- Carries the pusher motor of a model aeroplane and comes out aft for service.
- 20,000 a year.
- Datum: thrust line at the tail face.
- Motor: four M2 threads on a 12 mm circle, 2.8 deep. Its base may reach 90 °C. Its shaft's collar, 3.2 across, turns 0.1 inside the mounting face.
- Sleeve in the tail: slot 20.3 x 3.7 at the tail face, narrowing 0.5° a side, 27 deep, its corners rounded 0.5. Two M2 screws enter from below, 9 forward and 5.2 either side.
- Clear space for screw heads at the tail face: 14 wide, 2.6 deep.
- Three motor wires, 1.4 across, run forward beside the sleeve, about 14 to 15 from the centre. Their plug is already fitted. It passes through an opening in the tail face, 11.7 to 17.5 left of the centre and from 7 below to 4.7 above the thrust line, and the plate goes over that opening.
- Loads: thrust 2.4 N, torque 0.044 N·m, 11 N up or down on landing, 10 behind the tail face.

The motor's heat rules out ABS, so this is glass-filled nylon, moulded as a T.

The tongue is 20 x 3.4 and 26 long, tapered to suit the sleeve. That taper is also its draft, because the mould opens along it. Sharp long edges would clear the slot's rounded corners by only 0.005 and bind, so the 0.5 chamfer at the tongue's front runs on along all four and leaves 0.15 there. Brass inserts 3 long take the two screws, since the joint is undone at each motor change. Their holes run across the mould's opening, so side pins form them. The holes are 2.7 wide, because at 3.0, the same as the inserts, they would leave the knurls nothing to melt into. At the inserts, which take up 3.0 once melted in, the landing load gives 11 x 19 = 209 N·mm over 24 mm³, about 9 MPa, so stiffness matters more than strength.

The plate is 2.5 thick, with a 19 disc behind the motor. Its four holes sit at 45 degrees, so 3.8 screw heads clear the tongue by 0.6. M2 x 5 screws then reach 2.5 into the motor and stop short of its windings.

Each end of the plate has an open notch, 5.3 deep and 6 high. Wires with their plug on are laid in from the side.

The part in build123d (millimetres):

```python
"""Motor bracket. Its origin lies on the thrust line, on the face that meets the tail."""

import math
from build123d import *

SIDES = (1, -1)  # left, right
TAIL_Y = 350
PLATE_T = 2.5
PLATE_W = 35
PLATE_Z = (-7, 5)
PLATE_D = 19
MOTOR_PCD = 12  # four M2 holes of a 1406 motor
MOTOR_HOLES = [(sx * MOTOR_PCD / 8**0.5, sz * MOTOR_PCD / 8**0.5) for sx in SIDES for sz in SIDES]
WIRE_SLOT = (5.3, 6)
BLADE_L, BLADE_W, BLADE_T, DRAFT = 26, 20, 3.4, 0.5  # the bracket's tongue
SCREW_X = 5.2
SCREW_Y = 341
INSERT_D = 3
INSERT_HOLE_D = INSERT_D - 0.3  # the knurls melt into the difference
SLEEVE_CORNER = 0.5


def rod(d, start, end):
    way = Vector(end) - Vector(start)
    return Solid.make_cylinder(d / 2, way.length, Plane(start, z_dir=way))


def both_sides(half):
    """The whole outline from its left half."""
    return [*half, *((-x, y) for x, y in reversed(half))]


def tongue(play=0, beyond=0):
    """The bracket's tongue, from its root at y = 0 forward."""
    wires = []
    for y in (beyond, -BLADE_L - 2 * bool(play)):
        less = -y * math.tan(math.radians(DRAFT)) - play
        section = Wire.make_polygon([(x, y, z) for x, z in both_sides([(BLADE_W / 2 - less, less - BLADE_T / 2), (BLADE_W / 2 - less, BLADE_T / 2 - less)])])
        wires.append(section.fillet_2d(SLEEVE_CORNER, section.vertices()) if play else section)
    return Solid.make_loft(wires, ruled=True)


with BuildPart() as bracket:
    add(tongue())
    fillet(bracket.edges().group_by(Axis.Y)[0].filter_by(Axis.Z), 4)
    # This runs on round the corners and along the four long edges, which so clear the slot's rounded corners
    chamfer(bracket.faces().sort_by(Axis.Y)[0].edges().filter_by(Axis.X), 0.5)
    with BuildSketch(Plane.XZ):
        with Locations((0, sum(PLATE_Z) / 2)):
            RectangleRounded(PLATE_W, PLATE_Z[1] - PLATE_Z[0], 2)
        Circle(PLATE_D / 2)
        with Locations(*MOTOR_HOLES):
            Circle(1.1, mode=Mode.SUBTRACT)
        with Locations(*((s * PLATE_W / 2, -1.2) for s in SIDES)):
            RectangleRounded(2 * WIRE_SLOT[0], WIRE_SLOT[1], 1.2, mode=Mode.SUBTRACT)
    extrude(amount=-PLATE_T)
    add(rod(6, (0, PLATE_T - 1, 0), (0, PLATE_T, 0)), mode=Mode.SUBTRACT)
    with Locations(*((s * SCREW_X, SCREW_Y - TAIL_Y, 0) for s in SIDES)):
        Cylinder(INSERT_HOLE_D / 2, 6, mode=Mode.SUBTRACT)

result = bracket.part
```
